A car's rear axle needs its centre closed at the back, over the ring gear, for good.

- It lies on a flat wall 43.2 mm behind the axle line, round an oval opening 276 mm wide and 232 mm high, centred on the axle's middle. The wall is 5 mm weldable steel. It is flat to 126 mm above and below the middle, then rounds off forward at a 15 mm radius.
- The ring gear turns about the axle line. It is 228.6 mm across and 30 mm wide, centred 36 mm left of the middle. Keep 3 mm clear of it.
- Nothing may reach more than 140 mm behind the axle line.
- It holds hot gear oil inside and meets stones, water and salt outside. The buyer paints it.
- 1,500 a year.

The gear reaches 114.3 mm back and the limit is 140, so the cover has to follow the gear closely. I draw it from 3 mm S355 in two draws, from a laser-cut blank, and weld it all round. A rim of 131 mm radius overlaps the opening's edge by 15 mm for that weld. Above and below, its last 5 mm stand over the wall's rounding, up to 0.9 mm off it, and the weld has to fill that gap.

The draw sets the form: a wall at 76°, a 45 mm knuckle and a 135 mm crown, with no sharp corner to tear. Over the gear it is 81 mm deep, which puts its back 124.2 mm behind the axle line. The right side has no gear to cover, so there it steps down to 42 mm deep, by a 40° slope with a 14 mm root and a 20 mm edge radius.

The part in FreeCAD (millimetres):

```python
"""Dome. z = 0 is the wall's rear face, 43.2 mm behind the axle line; +z points to the car's rear, +x to its right and +y up."""

from math import acos, cos, radians, sin, tan

import FreeCAD as App
import Part
from FreeCAD import Vector

DOME_T = 3
OVAL_X = 22
DOME_R, DOME_RIM_R, DOME_DEPTH, DOME_WALL_ANGLE = 117, 131, 81, 76  # the dome clears the ring gear by 3.5 or more
CROWN_R, KNUCKLE_R, DOME_ROOT_R = 135, 45, 6
STEP_X, STEP_DEPTH, STEP_ANGLE, STEP_ROOT_R, STEP_EDGE_R = 30, 42, 40, 14, 20


def section_arc(y, z, r, start, end):
    """An arc about (y, z) in the plane of the dome's section, between two angles in radians."""
    angles = (start, (start + end) / 2, end)
    return Part.Arc(*[Vector(OVAL_X, y + r * cos(a), z + r * sin(a)) for a in angles]).toShape()


def face_of(edges):
    """The flat face inside a closed loop of edges."""
    return Part.Face(Part.Wire(Part.sortEdges(edges)[0]))


def dome_form(inset):
    """The solid inside one skin of the dome, on a plinth. The step leaves a bulge over the ring gear."""
    rim_z = DOME_T - inset
    crown_z = DOME_DEPTH - CROWN_R
    crown_r, knuckle_r, root_r = CROWN_R - inset, KNUCKLE_R - inset, DOME_ROOT_R + inset

    # the wall's outward normal, and the centres of the arcs that touch the wall
    nx, nz = sin(radians(DOME_WALL_ANGLE)), cos(radians(DOME_WALL_ANGLE))
    tilt = radians(90 - DOME_WALL_ANGLE)
    reach = DOME_R * nx - KNUCKLE_R - crown_z * nz
    lean = tilt + acos(reach / (CROWN_R - KNUCKLE_R))
    knuckle_x = (CROWN_R - KNUCKLE_R) * cos(lean)
    knuckle_z = crown_z + (CROWN_R - KNUCKLE_R) * sin(lean)
    root_z = rim_z + root_r
    root_x = (DOME_R * nx - inset + root_r - root_z * nz) / nx

    # one side of the section, from the plinth up to the crown
    plinth = Vector(OVAL_X, DOME_RIM_R, rim_z - 10)
    side = Part.makePolygon([
        plinth,
        Vector(OVAL_X, DOME_RIM_R, rim_z),
        Vector(OVAL_X, root_x, rim_z),
    ]).Edges
    side += [
        section_arc(root_x, root_z, root_r, radians(270), radians(180) + tilt),
        Part.makeLine(
            Vector(OVAL_X, root_x - root_r * nx, root_z - root_r * nz),
            Vector(OVAL_X, knuckle_x + knuckle_r * nx, knuckle_z + knuckle_r * nz),
        ),
        section_arc(knuckle_x, knuckle_z, knuckle_r, tilt, lean),
    ]

    # half the section turns into the round end
    half_crown = section_arc(0, crown_z, crown_r, lean, radians(90))
    axis_and_base = Part.makePolygon([
        Vector(OVAL_X, 0, crown_z + crown_r),
        Vector(OVAL_X, 0, rim_z - 10),
        plinth,
    ]).Edges
    end = face_of(side + [half_crown] + axis_and_base).revolve(Vector(OVAL_X, 0, 0), Vector(0, 0, -1), 180)

    # the whole section runs straight between the ends
    other_side = [edge.mirror(Vector(0, 0, 0), Vector(0, 1, 0)) for edge in side]
    crown = section_arc(0, crown_z, crown_r, lean, radians(180) - lean)
    base = Part.makeLine(Vector(OVAL_X, -DOME_RIM_R, rim_z - 10), plinth)
    middle = face_of(side + [crown] + other_side + [base]).extrude(Vector(-2 * OVAL_X, 0, 0))
    form = end.fuse(middle).fuse(end.mirror(Vector(0, 0, 0), Vector(1, 0, 0)))

    x, z = STEP_X - inset * tan(radians(STEP_ANGLE / 2)), STEP_DEPTH - inset
    dx, dz = -cos(radians(STEP_ANGLE)), sin(radians(STEP_ANGLE))
    step_root_r = STEP_ROOT_R + inset
    trim = step_root_r * tan(radians(STEP_ANGLE / 2))
    slope_end = Vector(x + trim * dx, -DOME_R, z + trim * dz)
    floor_start = Vector(x + trim, -DOME_R, z)
    root_middle = Vector(
        x + trim - step_root_r * sin(radians(STEP_ANGLE / 2)),
        -DOME_R,
        z + step_root_r * (1 - cos(radians(STEP_ANGLE / 2))),
    )
    step_edges = [Part.Arc(slope_end, root_middle, floor_start).toShape()]
    step_edges += Part.makePolygon([
        floor_start,
        Vector(x + 2 * DOME_R, -DOME_R, z),
        Vector(x + 2 * DOME_R, -DOME_R, z + DOME_R * dz),
        Vector(x + DOME_R * dx, -DOME_R, z + DOME_R * dz),
        slope_end,
    ]).Edges
    step = face_of(step_edges).extrude(Vector(0, 2 * DOME_R, 0))
    form = form.cut(step)

    # the rim of the step is one smooth loop, so the fillet runs on from the floor all the way round
    floor_rim = [
        edge
        for edge in form.Edges
        if all(abs(v.Z - z) < 0.001 for v in edge.Vertexes) and not isinstance(edge.Curve, Part.Line)
    ]
    return form.makeFillet(STEP_EDGE_R - inset, floor_rim)


dome = Part.makeBox(4 * DOME_R, 4 * DOME_R, 2 * DOME_DEPTH, Vector(-2 * DOME_R, -2 * DOME_R, 0))
dome = dome.common(dome_form(0)).cut(dome_form(DOME_T)).removeSplitter()

result = dome
Part.show(result)
```
